A hand lever on a trailer stand swings about a bolt behind the column. Design the bracket that carries it.

- The column's rear face is flat, 120 mm wide, at y = 60 mm. The pivot is at y = 244 mm, with its axis across the stand.
- At the pivot the lever is a flat, 6 mm thick and 45 mm wide, that passes through upright. It swings from 13.5 degrees one way to 8.2 degrees the other.
- It turns on a bush 18 mm in diameter and 28.5 mm long. An M10 bolt must clamp this bush between two walls.
- The lever should be held against wobbling sideways.
- Force on the pivot: about 600 N toward the column.
- It stands outdoors; 600 a year.

A rectangular tube lying fore and aft gives both walls for the bolt in one piece. I use S235, 65 mm high, 35 mm wide and 3 mm thick. Its inside width is 29 mm, so the bolt only has to draw the walls in by 0.5 mm to clamp the bush.

The tube runs from the column to y = 288 mm. A slot 7.5 mm wide, open at the rear, is milled through top and bottom from y = 206 mm. It holds the 6 mm lever sideways with 0.75 mm on each face. At full lean the lever's edge comes to about y = 213 mm at the tube's top or bottom, so it swings freely.

The pivot hole is 10.5 mm, drilled through both walls in a jig. There is also a spare 10 mm hole, 24 mm behind the pivot and 17 mm above it.

The front end is sawn square and welded to the column.

The model, in FreeCAD:

```python
"""Pivot bracket. Along y, with the pivot at the origin."""

import FreeCAD as App
import Part
from FreeCAD import Vector

OUTER = 120
LUG_GAP = 7.5
PIVOT_Y = 244
BRACKET_W, BRACKET_H, BRACKET_T, BRACKET_R, BRACKET_END = 35, 65, 3, 6, 288
SPARE_D, SPARE_AT = 10, (24, 17)
FORK_Y = 206  # where the lever's slot in the bracket starts
M10_HOLE = 10.5


def rounded_bar(width, height, radius):
    bar = Part.makeBox(
        width,
        BRACKET_END - OUTER / 2,
        height,
        Vector(-width / 2, OUTER / 2 - PIVOT_Y, -height / 2),
    )
    along_y = [e for e in bar.Edges if abs(e.tangentAt(e.FirstParameter).y) > 0.9]
    return bar.makeFillet(radius, along_y)


def cross_hole(diameter, y, z):
    return Part.makeCylinder(
        diameter / 2, 2 * BRACKET_W, Vector(-BRACKET_W, y, z), Vector(1, 0, 0)
    )


bracket = rounded_bar(BRACKET_W, BRACKET_H, BRACKET_R).cut(
    rounded_bar(
        BRACKET_W - 2 * BRACKET_T, BRACKET_H - 2 * BRACKET_T, BRACKET_R - BRACKET_T
    )
)

# The slot has a round bottom and runs out past the end of the bracket
r = LUG_GAP / 2
slot_y = FORK_Y - PIVOT_Y
open_y = BRACKET_END - PIVOT_Y + LUG_GAP
left, right = Vector(-r, slot_y + r, -BRACKET_H), Vector(r, slot_y + r, -BRACKET_H)
bottom = Part.Arc(left, Vector(0, slot_y, -BRACKET_H), right).toShape()
sides = Part.makePolygon(
    [right, Vector(r, open_y, -BRACKET_H), Vector(-r, open_y, -BRACKET_H), left]
)
fork_slot = Part.Face(Part.Wire([bottom] + sides.Edges)).extrude(
    Vector(0, 0, 2 * BRACKET_H)
)

pivot_hole = cross_hole(M10_HOLE, 0, 0)
spare_hole = cross_hole(SPARE_D, *SPARE_AT)

result = bracket.cut(fork_slot).cut(pivot_hole).cut(spare_hole)
Part.show(result)
```
